Inside a welding robot's forearm the torch cable runs close beside two small motors. Give it a smooth way past them.

The cable is 36 mm thick, and a 4 mm sensor lead runs beside it. Both slide and twist as the wrist moves. They leave through a 20 mm aluminium wall with a 48 mm hole, opened to 50 mm for the first 15 mm from inside. Zero is the wall's inner face. The motors lie alongside up to 80 mm behind it, and their nearest sides are 29 mm from the hole's axis. Outside, a rubber boot for a 48 mm tube has to be stretched over the end, to shut out fume and spatter. The torch cable carries welding current. 120 a year.

Cable and lead side by side need 36 + 4 mm and a little air, so the bore is 44 mm. I turn the liner from acetal tube: it is slippery, doesn't chafe the cable's jacket and insulates it from motors and wall.

The body is 50.08 mm outside, which makes it a light press fit in the 50 mm seat. It leaves 4 mm to the motors. It runs 100 mm back from the wall, 20 past the last motor, so the cable can't touch one.

In front the outside steps down to 47.8 mm. The step stops on the seat's floor, and the nose goes through the wall and stands 14 mm out for the boot. The bore's edges are chamfered, 1.5 mm at the back where the cable enters and 0.8 mm at the nose.

The press fit alone won't hold the liner for good. Over 50 mm, acetal shrinks about 0.0044 mm more than aluminium for each degree of cooling, so 18 degrees use up the whole 0.08 mm, and acetal also relaxes under pressure. The step stops the liner only toward the front; the sliding cable could drag it back out of the wall. So a 9 mm wide hose clip clamps the boot to the nose: the boot is wider than the 48 mm hole and then keeps the liner in. The nose's wall is only 1.9 mm thick, so the clip is tightened until the boot sits firmly, and no further. The model below shows only the liner; boot and clip are bought.

The model, in build123d:

```python
"""Cable liner."""

import math
from build123d import *

LINER_D = 50
LINER_NOSE = 48
LINER_BORE = 44
LINER_SEAT = 15
LINER_ENDS = (-34, 100)  # in front, 14 stand out of the wall for the boot and its 9 mm hose clip


def outline(*points):
    """A sketch through corners (x, y) or (x, y, radius)."""
    edges, ends = [], []
    for a, b, c in zip(points[-1:] + points[:-1], points, points[1:] + points[:1]):
        p = Vector(*b[:2])
        u, v = (Vector(*a[:2]) - p).normalized(), (Vector(*c[:2]) - p).normalized()
        if len(b) > 2 and b[2]:
            half = math.acos(u.dot(v)) / 2
            ends.append((p + u * (b[2] / math.tan(half)), p + (u + v).normalized() * (b[2] / math.sin(half) - b[2]), p + v * (b[2] / math.tan(half))))
            edges.append(Edge.make_three_point_arc(*ends[-1]))
        else:
            ends.append((p, p, p))
    return closed(edges + [Edge.make_line(a[2], b[0]) for a, b in zip(ends, ends[1:] + ends[:1])])


def closed(edges):
    sketch = Face(Wire(edges))
    return sketch if sketch.normal_at().Z > 0 else Face(Wire([edge.reversed(reconstruct=True) for edge in edges[::-1]]))


def turned(profile, plane=Plane.XY, mode=Mode.ADD):
    """Revolves a profile (radius, z[, corner radius]) about the plane's normal."""
    side = Plane(plane.origin, x_dir=plane.x_dir, z_dir=-plane.y_dir)
    revolve(side * outline(*profile), Axis(plane.origin, plane.z_dir), mode=mode)


def broken(*profile):
    """A turned profile whose corners marked (r, z, size) are chamfered."""
    points = []
    for a, b, c in zip(profile[-1:] + profile[:-1], profile, profile[1:] + profile[:1]):
        points += [tuple(b[k] + (o[k] - b[k]) * b[2] / math.dist(o[:2], b[:2]) for k in (0, 1)) for o in (a, c)] if len(b) > 2 else [b]
    return points


LINER_PROFILE = broken((LINER_BORE / 2, LINER_ENDS[0], 0.8), (LINER_NOSE / 2 - 0.1, LINER_ENDS[0], 0.5), (LINER_NOSE / 2 - 0.1, -LINER_SEAT), (LINER_D / 2 + 0.04, -LINER_SEAT, 0.4),
                       (LINER_D / 2 + 0.04, LINER_ENDS[1], 0.5), (LINER_BORE / 2, LINER_ENDS[1], 1.5))

with BuildPart() as liner:
    turned(LINER_PROFILE)

result = liner.part
```
